A scrubber's squeegee swings 2.5 degrees each way under a steel carrier, and three spacers must keep the two apart while they slide. Please design the spacer; we use 900 a year, three to a machine.

Each sits on the squeegee's flat top plate, round a fixed shoulder screw 8 mm in diameter. The carrier's flat underside is 8.0 mm above that plate. The screw passes through a slot in the carrier, 8.4 mm wide and up to 18.2 mm long, and travels up to 5 mm each way along it. Together the three carry 60 N at most, and at times one may carry it all. Both plates are stainless. Dirty water and detergent reach the place, and nobody will grease it.

Acetal slides on wet stainless without grease and hardly swells in water. A plain ring is quickly turned and parted from rod, so 900 a year need no mould.

The outside diameter is 22 mm. The carrier's slot takes 8.4 mm out of the middle of the bearing face, and inside the chamfers about 6.2 mm of land remains on each side, so the ring cannot dip into the slot. Even if one ring takes all 60 N, the pressure on the 180 mm² or so beside the slot is only 0.3 MPa.

It is 7.6 mm high in a gap of 8.0 mm, and the 0.4 mm of play keeps the swing free. The bore is 8.1 mm, loose on the shoulder. Edges have 0.4 mm chamfers so that they do not scrape.

CAD program (FreeCAD, mm):

```python
"""Slide pad."""

import FreeCAD as App
import Part
from FreeCAD import Vector


def make_ring(bore, d, height):
    """A washer, sleeve, tube or spring, standing on z = 0."""
    ring = Part.makeCylinder(d / 2, height)
    return ring.cut(Part.makeCylinder(bore / 2, height + 2, Vector(0, 0, -1)))


BAR, BAR_Z = (30, 20), 22
BAR_TOP = BAR_Z + BAR[1]
SHOE_T = 5
SHOE_TOP = BAR_TOP + SHOE_T
CARRIER_Z = 55
SLIDE_PAD = CARRIER_Z - SHOE_TOP - 0.4
bore = 8.1
d = 22
length = SLIDE_PAD

ring = make_ring(bore, d, length)
ring = ring.makeChamfer(0.4, [e for e in ring.Edges if isinstance(e.Curve, Part.Circle)])

result = ring
Part.show(result)
```
